We need the last link of a robot finger, twelve a year. It swings on a 6 mm bush pressed through it, between two cheeks 15.4 mm apart whose fork is 13 mm deep behind the pivot. A rope pulley, 7.8 mm wide and 11 mm across, sits on the same bush in the link's middle, and its 1 mm tendon comes in from behind. In front, 17 mm from the pivot, a load cell of 17 mm diameter is mounted. It has two M2 threads, 4 mm deep and 10 mm apart, in line with the gripping direction. The finger presses with up to 15 N at a point 56 mm from the pivot.

This is a small fork, milled from 6061. It is 15.2 mm thick, which leaves 0.1 mm to each cheek. The back is rounded to 8.5 mm about the pivot, so it swings freely in the 13 mm deep fork. The front is 17 mm wide to match the load cell.

An 8 mm slot holds the pulley with 0.1 mm each side and is open at the back for the tendon. It ends 12 mm from the pivot and leaves a 5 mm web. Two M2 screws go through this web from inside the slot into the cell: 8 mm screws reach 3 mm into its threads, and their heads stay clear of pulley and rope.

The tip load bends the joint with 15 × 39 = 585 Nmm, so, tipping about the cell's rim, the far screw pulls with about 585 / 13.5 = 43 N. The 6 mm bore is reamed through both arms at once, so that the bush lies square.

The model, in CadQuery:

```python
"""Outer link."""

import cadquery as cq

CLEARANCE = {2: 2.4, 2.5: 2.9, 3: 3.4, 4: 4.5, 5: 5.5, 6: 6.6, 8: 9, 10: 11}
LINK_IN = 7.7
FORK_IN = 4
TIP_BUSH = 6
CELL_D = 17
CELL_X = 17
CELL_SCREWS = 10

CELL_SPOTS = [(side * CELL_SCREWS / 2, 0) for side in (-1, 1)]
FORK_ROOT, OUTER_HALF = 12, LINK_IN - 0.1

half = OUTER_HALF
part = (
    cq.Workplane("XY", origin=(0, 0, -half))
    .moveTo(0, -CELL_D / 2)
    .lineTo(CELL_X, -CELL_D / 2)
    .lineTo(CELL_X, CELL_D / 2)
    .lineTo(0, CELL_D / 2)
    .threePointArc((-CELL_D / 2, 0), (0, -CELL_D / 2))
    .close()
    .extrude(2 * half)
)
fork = (
    cq.Workplane("XY")
    .box(CELL_D + FORK_ROOT, 2 * CELL_D, 2 * FORK_IN)
    .edges("|Y and >X")
    .fillet(2.1)
    .translate(((FORK_ROOT - CELL_D) / 2, 0, 0))
)
part = part.cut(fork)
part = part.faces(">Z").workplane(origin=(0, 0, 0)).hole(TIP_BUSH)  # reamed
screws = (
    cq.Workplane("YZ", origin=(FORK_ROOT, 0, 0))
    .pushPoints(CELL_SPOTS)
    .circle(CLEARANCE[2] / 2)
    .extrude(CELL_X - FORK_ROOT)
)

result = part.cut(screws)
```
